This piece closes the lower end of a table leg and takes the levelling foot. The leg is a square steel tube, 76.2 mm outside with a 4.76 mm wall. The foot has an M16 stud on the leg's axis.

With the floor as datum, the plate's underside is at 45 mm in the normal setting. The stud's thread runs from 28 to 100 mm, and a thin lock nut, 8 mm high, is tightened against the plate from below. The table must rise or sink a little on an uneven floor, so the stud's tip needs free passage up into the leg.

One leg carries 2.5 kN at worst. There are four legs to a table, 3,200 a year.

A thread in the tube itself is impossible, so the plate has to provide it and pass the load out to the tube's walls. I saw squares from S235 flat bar, 88.9 x 19.05 mm. Cutting the length equal to the width gives a square with only two sawn faces.

The thickness gives 19 mm of M16 thread, more than one diameter, so the foot does not wobble. In bending it has plenty: 2,500 N over the 71 mm between the walls makes about 10 MPa beside the hole. The plate stands 6.35 mm outside the tube all round, which gives the fillet weld its ledge.

The M16 hole is in the middle and goes right through, so the stud can pass into the leg. From the normal setting the table can sink 9 mm, until the lock nut reaches the end of the thread, and rise 36 mm with the thread still full.

The model, in FreeCAD:

```python
"""Foot plate.

Y is up. The origin is in the middle of the thickness, on one sawn face; the underside, 45 mm above the floor, is at y = -9.525.
"""

import FreeCAD as App
import Part
from FreeCAD import Vector

FOOT_BAR = (88.9, 19.05)
FOOT_HOLE = Part.makeCylinder(16 / 2, FOOT_BAR[1] + 4, Vector(0, FOOT_BAR[1] / 2, FOOT_BAR[0] / 2), Vector(0, -1, 0))
size = FOOT_BAR
length = FOOT_BAR[0]

part = Part.makeBox(size[0], size[1], length, Vector(-size[0] / 2, -size[1] / 2, 0))
part = part.cut(FOOT_HOLE)

result = part
Part.show(result)
```
